One of two upright side plates of a welded lift carrier. Positions are (along, up) in mm from the machine's middle and the floor.

- Front pivot: bush of 23 mm at (-226, 57), pressed in from the inner face, where its flange lies. Rear link pin: 16 mm, pressed, at (274, 127).
- Two fixed 30 mm axles at (-75.8, 88) and (224.2, 88); their 42 mm collars need square seats on the outer face.
- Bearing housing, 74 mm across, welded in at (-237, 118).
- M12 proximity switches at (-106.3, 53.5) and (-120.4, 76.5).
- Welded to the inner face: a 12 mm bridge plate, its underside at 150, from -58 to 58; tubes at (-290, 102) and (266, 82).

Underneath, cables cross from 50 to 67, up to 115, held by a 20 mm clip at (58, 112) beside the plate, and a bar reaches up to 100 from 64 to 90. The chassis's own floor is at 35, with a rib up to 53 from -58 to -46, and one up to 50 behind 205. Over a crest, the carrier tips down toward them about its front pivot, by up to 2.1°. The rib behind 205 is on the chassis's rear half, which then tips down too, by up to 4.7° about a hinge at (55, 57). The parts above start at 180. Up to 430 N·m bends the plate at 120 along. 1,500 a year.

The plate has to arch over cables and bar, and that neck sets its thickness. I put the arch's underside at 128, which leaves 13 mm over the cables, and the top edge at 168. When the carrier tips by 2.1°, the plate comes down 10.4 mm there, 284 mm behind the pivot, and leaves under 3 mm. The cables must therefore be held low in their clip by 7 mm of rubber packed in above them: loose, or in a bundle that filled it, they could reach 122 and would be struck. The lower edge then still clears floor and ribs by 2 mm. At 205 it comes down 15.8 mm, but the rib there sinks by 12.3 mm too, which leaves 2.5 of the 6 mm between them. At 120 along, the neck is 38.8 mm deep. In 12 mm S355, 430 N·m makes 143 MPa there.

The outline is laser-cut, 608 mm long. So are the switch holes, 12.5 mm, and the opening for the bearing housing, which has 0.2 mm all round for the weld. These needn't be exact.

Pivot, pin and axle seats must line up with those of the opposite plate, and welding would pull them out of line. They are therefore cut after welding, from the outer face. Each axle hole gets a spot face of 46 mm, 1.5 deep, which gives its collar a square seat whatever the plate's own errors.

The pivot's bush comes in from the inner face, so a lead-in on the outer one doesn't help it. The bore's inner edge therefore has a chamfer of 1.5 mm, without which the round under the bush's flange would keep the flange off the plate. The flange, 30 mm across, still has a seat 2 mm wide all round. This chamfer is cut from the outer face too, by a back-chamfering cutter that reaches through the bore.

CAD program (build123d, mm):

```python
"""Switch cheek."""

from functools import cache
from math import asin, cos, degrees, radians, sin
from build123d import *

SIDES = (1, -1)  # left, right
FRONT, REAR = -1, 1
UP, DOWN = (0, 0, 1), (0, 0, -1)
LEAD_IN = 0.5
FLANGE_LEAD_IN = 1.5  # clears the round under a bush's flange
SILL_Z = 57
PIVOT = (-226, SILL_Z)
SWING_HEAD = (274, 127)
PIN_D = 20
STROKE = 60
CHEEK_T = 12
ROCKER_Z, LIFT_ARM = 88, 80
LIFT_PIN_Y = 150
CRANK = (-237, 118)
AXLE_D = 30
LINK_PIN_D = 16
COLLAR_SPOT = (46, 1.5)
WELD_GAP = 0.2
BUSH_OD = {16: 20, 20: 23, 30: 34}  # ISO 4379 and ISO 3547
BEARING_BOSS_D = 74
CHEEK_TOP = 168
SWITCH_ARM = 46
SWITCH_EDGE = 31.5
SWITCH_LEAD = 5
SWITCH_HOLE_D = 12.5


def polar(r, angle, centre=(0, 0)):
    return (centre[0] + r * cos(radians(angle)), centre[1] + r * sin(radians(angle)))


SWING = degrees(asin(STROKE / 2 / LIFT_ARM))
ROCKERS = [(end * LIFT_PIN_Y + LIFT_ARM * cos(radians(SWING)), ROCKER_Z) for end in (FRONT, REAR)]
LIFT_SWITCHES = [polar(SWITCH_ARM, 180 + SWITCH_EDGE + way * (SWING - SWITCH_LEAD), ROCKERS[0]) for way in SIDES]  # low, high


def on(point, way=UP, across=None):
    """A place whose z points along way."""
    return Location(Plane(point, x_dir=across, z_dir=way))


def outline(points, radius=0, plane=Plane.XY):
    """A polygon with round corners."""
    with BuildSketch(plane) as sketch:
        with BuildLine():
            FilletPolyline(*points, radius=radius, close=True) if radius else Polyline(*points, close=True)
        make_face()
    return sketch.sketch


@cache
def hole(d, depth, sink=0, counterbore=None, blind=False):
    """A hole down from z = 0, with a countersink's diameter or a counterbore's (diameter, depth); a blind one ends in the drill's point."""
    r = d / 2
    mouth = [(sink / 2, 0), (r, r - sink / 2)] if sink else [(r, 0)]
    if counterbore:
        mouth = [(counterbore[0] / 2, 0), (counterbore[0] / 2, -counterbore[1]), (r, -counterbore[1])]
    return Solid.revolve(outline([(0, 0), *mouth, (r, -depth), (0, -depth - 0.6 * r * blind)], plane=Plane.XZ).face(), 360, Axis.Z)


def drill(places, d, depth, **mouth):
    add([hole(d, depth, **mouth).moved(place) for place in places], mode=Mode.SUBTRACT)


def fitted_bore(places, d, depth, **more):
    """A bore that takes a pin, bush or pilot, with its lead-in."""
    drill(places, d, depth, sink=d + 2 * LEAD_IN, **more)


def at_height(points, z, way=UP):
    return [on((*p, z), way) for p in points]


CHEEK_OUTLINE = [(-300, CHEEK_TOP), (-314, 154), (-314, 84), (-246, 39), (-92, 42), (-72, 62), (-40, 62), (10, 128), (120, 128), (202, 56), (294, 56), (294, 146), (110, CHEEK_TOP)]


def cheek_blank():
    with BuildSketch() as sketch:
        add(outline(CHEEK_OUTLINE, 12))
        with Locations(CRANK):
            Circle(BEARING_BOSS_D / 2 + WELD_GAP, mode=Mode.SUBTRACT)
    return sketch.sketch


def switch_cheek_blank():
    with BuildSketch() as sketch:
        add(cheek_blank())
        with Locations(LIFT_SWITCHES):
            Circle(SWITCH_HOLE_D / 2, mode=Mode.SUBTRACT)
    return sketch.sketch


def cheek_bores():
    return [(PIVOT, BUSH_OD[PIN_D]), (SWING_HEAD, LINK_PIN_D)]


def cheek_seats(bores, z, way):
    """Cuts a cheek's seats from its outer face. The axles' collars bear on spot faces, which take out the errors of plate and weld."""
    for at, d in bores:
        fitted_bore(at_height([at], z, way), d, CHEEK_T)
    drill(at_height(ROCKERS, z, way), *COLLAR_SPOT)
    fitted_bore(at_height(ROCKERS, z - way[2] * COLLAR_SPOT[1], way), AXLE_D, CHEEK_T)


with BuildPart() as part:
    extrude(switch_cheek_blank(), CHEEK_T, dir=UP)
    cheek_seats(cheek_bores(), 0, DOWN)
    # The pivot's bush comes in from the inner face; the cutter is slimmer than the bore, and only chamfers its edge
    drill(at_height([PIVOT], CHEEK_T), PIN_D, CHEEK_T, sink=BUSH_OD[PIN_D] + 2 * FLANGE_LEAD_IN)

result = part.part
```
